Design the small gear that takes the torque of a servo's first wheel to its second. It turns on a fixed, greased 3 mm pin at about 6,000 rpm and passes 87 mN m at stall. Heights are from the steel thrust face, 5 mm across, on which it stands. The first wheel is 1 mm thick and must hang 0.1 mm clear of that face. Its broached hole has the form of this gear's teeth, cut off at 4.73 mm across and filled in to 4 mm at the root. The driven wheel has 52 teeth, module 0.3, 20 degree, shift -0.6. It lies 9.9 mm away, from 1.6 to 3.0 mm high, and the reduction is 52:14. Another gear rests on top at 3.4 mm. One per servo makes 3,000 a year.

With 14 teeth of module 0.3, a plain gear would leave a rim of only 0.21 mm round the pin's bore. A shift of +0.6 raises the root to 3.81 mm, which leaves a rim of 0.39 mm round the bore. The teeth carry only 87 / 2.1 = 41 N.

The bore is honed to 3.03 mm. Play at this fast stage hardly reaches the output, so it needn't be closer.

The teeth run the full 3.4 mm. Over the lowest 1.1 mm they are ground down to 4.7 mm across and slip into the wheel's hole. The step stops the wheel 0.1 mm above the thrust face, so only this gear rubs there. The stub teeth carry the torque and retaining compound secures the wheel.

Turning, hobbing and case-hardening in 16MnCr5 come first. The stub is then ground true to the bore, which keeps the wheel running true.

The part in build123d (millimetres):

```python
"""First pinion."""

from collections import namedtuple
from math import acos, cos, degrees, pi, radians, sin, tan
from build123d import *

LEAD_IN = 0.3
Gear = namedtuple("Gear", "module teeth shift pressure_angle backlash")
FIRST_PINION = Gear(0.3, 14, 0.6, 20, 0)
FIRST_FACE = 1
FIRST_PINION_LENGTH = 3.4
Stub = namedtuple("Stub", "pinion diameter pilot length")
FIRST_STUB = Stub(FIRST_PINION, 4.7, 4, FIRST_FACE)
STUB_PROUD = 0.1  # a pinion stands out of its wheel, so that only the pinion bears on the thrust face
FIRST_BORE = 3.03


def tip_d(gear):
    return gear.module * (gear.teeth + 2 + 2 * gear.shift)


UP = (Align.CENTER, Align.CENTER, Align.MIN)


def tooth_outline(gear, outside_d=None, root_d=None):
    """Involute teeth with one tooth on +x, cut off at outside_d and filled up to root_d."""
    pitch_r, angle = gear.module * gear.teeth / 2, radians(gear.pressure_angle)
    base_r, tip_r = pitch_r * cos(angle), (outside_d or tip_d(gear)) / 2
    root_r = root_d / 2 if root_d else pitch_r - gear.module * (1.25 - gear.shift)
    thickness = gear.module * (pi / 2 + 2 * gear.shift * tan(angle)) - gear.backlash
    involute = lambda a: tan(a) - a
    half = lambda r: thickness / (2 * pitch_r) + involute(angle) - involute(acos(min(base_r / r, 1)))
    polar = lambda r, a: (r * cos(a), r * sin(a))
    start_r = max(base_r, root_r)
    radii = [start_r + (tip_r - start_r) * (k / 4) ** 1.5 for k in range(5)]
    pitch = 2 * pi / gear.teeth
    with BuildLine() as tooth:
        for side in (-1, 1):
            Spline([polar(r, side * half(r)) for r in radii])
            if root_r < base_r:
                Line(polar(root_r, side * half(base_r)), polar(base_r, side * half(base_r)))
        ThreePointArc(*(polar(tip_r, side * half(tip_r)) for side in (-1, 0, 1)))
        ThreePointArc(*(polar(root_r, a) for a in (half(start_r), pitch / 2, pitch - half(start_r))))
    with BuildSketch() as sketch:
        add(Face(Wire([edge.rotate(Axis.Z, degrees(k * pitch)) for k in range(gear.teeth) for edge in tooth.edges()])))
    return sketch.sketch


def rim(part, z, diameter):
    return part.edges().filter_by(GeomType.CIRCLE).filter_by(lambda e: abs(e.radius - diameter / 2) < 0.001 and abs(e.arc_center.Z - z) < 0.001)


def slab(outline, z0, z1):
    with BuildPart() as part:
        extrude(outline.moved(Pos(0, 0, z0)), z1 - z0, dir=(0, 0, 1))
    return part.part


def rod(diameter, z0, z1, places=((0, 0),)):
    with BuildPart() as part:
        with Locations(*[(x, y, z0) for x, y in places]):
            Cylinder(diameter / 2, z1 - z0, align=UP)
    return part.part


stub = FIRST_STUB
length = FIRST_PINION_LENGTH
bore = FIRST_BORE

tips, shoulder = tip_d(stub.pinion), stub.length + STUB_PROUD
with BuildPart() as part:
    add(rod(stub.diameter, 0, shoulder))
    add(rod(tips, shoulder, length))
    chamfer(rim(part, 0, stub.diameter) + rim(part, length, tips), LEAD_IN)
    if bore:
        add(rod(bore, 0, length), mode=Mode.SUBTRACT)
        chamfer(rim(part, length, bore), LEAD_IN)
    add(slab(tooth_outline(stub.pinion, tips + 0.02), 0, length), mode=Mode.INTERSECT)

result = part.part
```
